An energy chain lies behind the crossbeam of a milling machine and feeds the saddle; this part is the shelf it rests on. Take the beam's vertical back as y = 0, the shelf's top as z = 0 and the beam's middle as x = 0. The chain is 200 mm wide and 60 mm high, its centre line runs at y = 130, and it needs support from x = -1,850 to 400. Its fixed end has two M8 screws at x = 325, y = 80 and 180. The beam offers M8 threads at z = -60, at x = -1,850, -1,150, -300 and 300. Chain and lines weigh up to 25 kg, and the beam accelerates at 3 m/s² along y. Twelve are needed a year.

One folded sheet does the job: 3 mm DC01, laser-cut and powder-coated, 2,350 mm long from x = -1,900 to 450.

The beam's threads lie below the shelf, so the rear flange turns down, 90 mm deep, with four 9 mm holes at z = -60. The floor is 250 mm wide, which leaves 30 mm behind the chain and 20 mm before the lip. The lip stands 80 mm high against the chain's 60, and keeps it on the shelf when the beam accelerates. It also stiffens the free edge.

The shelf weighs about 23 kg. With the chain that makes 48 kg x 9.81 x 0.13 m = 61 N m about the flange's lower edge. When the beam accelerates away from the shelf, 48 kg x 3 m/s² pulls about 0.105 m above that edge and adds 15 N m. The screws sit 30 mm above the edge, so they share 76 N m / 0.03 m = 2.5 kN, or about 0.6 kN each.

CAD program (CadQuery, mm):

```python
"""Y chain tray."""

import cadquery as cq

BOTH = (-1, 1)
CLEAR = {5: 5.5, 6: 6.6, 8: 9, 10: 11, 12: 13.5, 14: 15.5, 16: 17.5, 20: 22}  # ISO 273 medium holes
PLATE = 3
RAM_Y = 2940
BEAM_Y = RAM_Y + 530
BEAM_D = 770
BEAM_Z = 2770
BEAM_H = 1000
BEAM_MID = BEAM_Z + BEAM_H / 2
Y_CHAIN_Y = BEAM_Y + BEAM_D + 130
Y_CHAIN_SCREWS = (-50, 50)
Y_TRAY_X, Y_TRAY_W, Y_TRAY_Z, Y_TRAY_HOLES = (-1900, 450), 250, 3330, (300, 1150, 1850)
Y_ARM_X = 325

Y_TRAY_SCREWS = [s * x for s in BOTH for x in Y_TRAY_HOLES if Y_TRAY_X[0] < s * x < Y_TRAY_X[1]]


def make_y_chain_tray():
    """A shelf on the beam's back, with z = 0 on its floor"""
    drop = BEAM_MID - Y_TRAY_Z
    tray = (
        cq.Workplane("YZ", origin=(Y_TRAY_X[0], 0, 0))
        .polyline([
            (Y_TRAY_W, 80), (Y_TRAY_W, 0), (0, 0), (0, drop - 30),
            (PLATE, drop - 30), (PLATE, -PLATE), (Y_TRAY_W + PLATE, -PLATE), (Y_TRAY_W + PLATE, 80),
        ])
        .close()
        .extrude(Y_TRAY_X[1] - Y_TRAY_X[0])
    )

    # Bends: inner radius PLATE, outer radius 2 * PLATE
    middle = sum(Y_TRAY_X) / 2
    for y, z, radius in [
        (Y_TRAY_W + PLATE, -PLATE, 2 * PLATE),
        (Y_TRAY_W, 0, PLATE),
        (0, 0, 2 * PLATE),
        (PLATE, -PLATE, PLATE),
    ]:
        tray = tray.edges(cq.selectors.NearestToPointSelector((middle, y, z))).fillet(radius)

    beam_holes = (
        cq.Workplane("XZ")
        .pushPoints([(x, drop) for x in Y_TRAY_SCREWS])
        .circle(CLEAR[8] / 2)
        .extrude(-PLATE)
    )
    chain_holes = (
        cq.Workplane("XY")
        .pushPoints([(Y_ARM_X, Y_CHAIN_Y - BEAM_Y - BEAM_D + y) for y in Y_CHAIN_SCREWS])
        .circle(CLEAR[8] / 2)
        .extrude(-PLATE)
    )
    return tray.cut(beam_holes).cut(chain_holes)


result = make_y_chain_tray()
```
